- Joins a wheel to the end of a driven shaft; four fit track drums and four fit flipper pulleys. 24 a year.
- Shaft: 15 mm, with a key 5 mm wide and 18 mm long, its top 9.5 mm from the axis.
- From z=0, where a bearing sleeve 18 mm across ends, the shaft runs to z=21.5. A 19 mm end washer with an M5 screw clamps at z=22.
- Both wheels have a 4 mm web from z=18 to 22 with a 26 mm bore. Drums have four M4 screw holes on a 44 mm circle, pulleys eight, evenly spaced.
- A ring with a 60 mm bore must pass over the hub.
- Torque: 16 Nm peak, reversing, with knocks.

The key decides the material. 16 Nm at the shaft's surface is 2.1 kN, and on 13 x 2 mm of straight key flank that presses the hub at about 80 MPa. 7075-T6 takes this with a wide margin for knocks, at a third of steel's weight.

The hub is 22 mm long, 0.5 mm past the shaft's end, so the washer clamps it against the sleeve. A 4 mm pilot centres the wheel's web. Behind it stands a flange 54 mm across, which passes the 60 mm ring, and 8 mm thick, which gives M4 threads two diameters of engagement. Eight threads let one piece serve both wheels.

Pilot, flange and bore are turned in one chucking, so the wheel runs true. The keyway is then broached right through.

The model, in FreeCAD:

```python
"""Drum hub."""

import math
import FreeCAD as App
import Part
from FreeCAD import Vector

LEAD_IN = 0.5
SHAFT_D = 15
KEY_W = 5
KEY_TOP = 9.8
HUB_L, HUB_D, HUB_FLANGE_D, HUB_FLANGE, HUB_PILOT, HUB_PCD = 22, 26, 54, 8, 4, 44


def polar(radius, degrees):
    return radius * math.cos(math.radians(degrees)), radius * math.sin(math.radians(degrees))


def bolt_circle(diameter, count, first=0):
    return [polar(diameter / 2, first + 360 * k / count) for k in range(count)]


def chamfered(profile):
    """A lathe profile (r, z) in which each corner with a third figure is chamfered by it."""
    points = []
    for k, (r, z, *size) in enumerate(profile):
        if not size:
            points.append((r, z))
            continue
        for other in (profile[k - 1], profile[(k + 1) % len(profile)]):
            share = size[0] / math.dist((r, z), other[:2])
            points.append((r + (other[0] - r) * share, z + (other[1] - z) * share))
    return points


def half_section(profile):
    points = [Vector(r, 0, z) for r, z in chamfered(profile)]
    return Part.Face(Part.makePolygon(points + points[:1]))


def plain_hole(diameter, depth, x, y, z):
    return Part.makeCylinder(diameter / 2, depth, Vector(x, y, z - depth))


def keyway(width, top, z, length):
    return Part.makeBox(top, width, length, Vector(0, -width / 2, z))


SLIP_D = SHAFT_D + 0.03
HUB_SCREWS, WEB_SCREWS = bolt_circle(HUB_PCD, 4, 45), bolt_circle(HUB_PCD, 4)
PULLEY_HUB_PROFILE = [(SLIP_D / 2, 0, 0.3), (HUB_D / 2, 0, LEAD_IN), (HUB_D / 2, HUB_L - HUB_PILOT - HUB_FLANGE, 1), (HUB_FLANGE_D / 2, HUB_L - HUB_PILOT - HUB_FLANGE, LEAD_IN),
                      (HUB_FLANGE_D / 2, HUB_L - HUB_PILOT, LEAD_IN), (HUB_D / 2 - 0.015, HUB_L - HUB_PILOT), (HUB_D / 2 - 0.015, HUB_L, LEAD_IN), (SLIP_D / 2, HUB_L, 0.3)]

hub = half_section(PULLEY_HUB_PROFILE).revolve(Vector(0, 0, 0), Vector(0, 0, 1), 360)
hub = hub.cut(keyway(KEY_W, KEY_TOP, 0, HUB_L))
for x, y in HUB_SCREWS + WEB_SCREWS:
    hub = hub.cut(plain_hole(4, HUB_FLANGE, x, y, HUB_L - HUB_PILOT))

result = hub
Part.show(result)
```
